Technicians fill steel moulds with molten wax on a warm plate set into a steel deck.

- Datum: plate's middle, level with the deck's top; y rearward, z up, mm.
- Deck: 1.5 thick, opening 158 square. The plate sits flush and touches no cabinet metal. Under the deck, a sponge 6.5 wide, squeezed to 4, seals the gap.
- It hangs on M4 studs at (±60, ±92), between insulating rings of 12 diameter. Ribs begin at x = ±87.25.
- Moulds: up to 55 x 40. The nozzle drips at (0, -18).
- Spilt wax leaves at (0, -8) through a spout with an M8 x 1 thread, 10 long.
- A forceps block, 36 wide, covers y = 5 to 64, on 5 mm dowels at (±11, 11).
- Underneath: heater 140 x 170, M4 screws at (±60, ±55); probe clamp at (22, -8); earth at (0, 93).
- Up to 99 °C; wiped with ethanol.
- 300 a year.

Spilt wax must run off while the moulds stand flat and warm, so the plate is milled from 6061 aluminium, which spreads the heater's warmth.

A rim 8 wide surrounds a sunken top. The front floor, 6 deep, is where moulds are filled. Behind it, two pads 3 deep measure 41 x 59, so each takes a 40 x 55 mould. The forceps block stands between them in a bay 46 wide.

A gutter 6 wide and a middle groove 9 wide are both cut 9 deep. The nozzle's drips fall straight into the groove, which leads to the drain. Under it 10 must remain for the spout's thread, hence 9 + 10 = 19 of thickness.

The flange starts 4 below the deck's underside, which sets the sponge's squeeze. It is 170 wide, enough for the sponge, and 200 long, to reach the studs. Their holes are 6, so a centred M4 stud has 1 of air all round and draws no heat straight from the plate.

The part in OpenSCAD (millimetres):

```openscad
// Work plate. Its top lies at z = 0. Wax runs from the two rear pads and the floor into the gutter, and along the groove to the drain.

$fn = 96;
eps = 0.01;

T = 1.5;
STUD_HOLE = 6;
GAP = 4;
PLATE_W = 156;
PLATE_T = 19;
BASIN_W = 140;
PAD_DEPTH = 3;
BASIN_DEPTH = 6;
GUTTER_DEPTH = 9;
GUTTER_W = 6;
GROOVE_W = 9;
STEP_Y = 5;
BAY_W = 46;
DRAIN_Y = -8;
PLATE_FLANGE = [170, 200];
PLATE_STUDS = [120, 184];
PLATE_EARTH_AT = [0, 93];
PLATE_TAP = 8.5;
DOWELS = [[-11, 6], [11, 6]];
DOWEL_SEAT = [4.98, 9];
JET_THREAD = 8;
WELL_PAD = [120, 110];
CLAMP_X = 22;

function grid(pitch) = [for (x = [-1, 1], y = [-1, 1]) [x * pitch[0] / 2, y * pitch[1] / 2]];

// width, front, rear, depth
BASINS = [
    [BASIN_W, -BASIN_W / 2, BASIN_W / 2, PAD_DEPTH],
    [BASIN_W, -BASIN_W / 2, STEP_Y, BASIN_DEPTH],
    [BAY_W, -GUTTER_W, BASIN_W / 2, BASIN_DEPTH],
    [GROOVE_W, -BASIN_W / 2, BASIN_W / 2, GUTTER_DEPTH]
];
PLATE_SCREWS = concat(grid(WELL_PAD), [[CLAMP_X, DRAIN_Y], PLATE_EARTH_AT]);

module rounded_rectangle(size, r) {
    hull()
        for (at = grid([size[0] - 2 * r, size[1] - 2 * r]))
            translate(at) circle(r);
}

module blank() {
    translate([0, 0, -PLATE_T]) {
        linear_extrude(PLATE_T)
            rounded_rectangle([PLATE_W, PLATE_W], 1.5);
        linear_extrude(PLATE_T - T - GAP)
            difference() {
                rounded_rectangle(PLATE_FLANGE, 4);
                for (at = grid(PLATE_STUDS))
                    translate(at) circle(STUD_HOLE / 2);
            }
    }
}

module basins() {
    for (b = BASINS)
        translate([0, (b[1] + b[2]) / 2, -b[3]])
            linear_extrude(b[3] + eps)
                rounded_rectangle([b[0], b[2] - b[1]], GUTTER_W / 2);
}

module gutter() {
    translate([0, 0, -GUTTER_DEPTH])
        linear_extrude(GUTTER_DEPTH + eps)
            difference() {
                rounded_rectangle([BASIN_W, BASIN_W], GUTTER_W / 2);
                square(BASIN_W - 2 * GUTTER_W, center = true);
            }
}

module dowel_hole() {
    translate([0, 0, -DOWEL_SEAT[1] - 1])
        cylinder(r = 2.4, h = DOWEL_SEAT[1] + 1);
    translate([0, 0, -DOWEL_SEAT[1]])
        cylinder(d = DOWEL_SEAT[0], h = DOWEL_SEAT[1] + eps);
}

difference() {
    blank();
    basins();
    gutter();
    translate([0, DRAIN_Y, -PLATE_T - eps])
        cylinder(d = JET_THREAD, h = PLATE_T + 2 * eps);
    for (at = DOWELS)
        translate([at[0], STEP_Y + at[1], -BASIN_DEPTH])
            dowel_hole();
    for (at = PLATE_SCREWS)  // M4
        translate([at[0], at[1], -PLATE_T - eps])
            cylinder(r = 2, h = PLATE_TAP + eps);
}
```
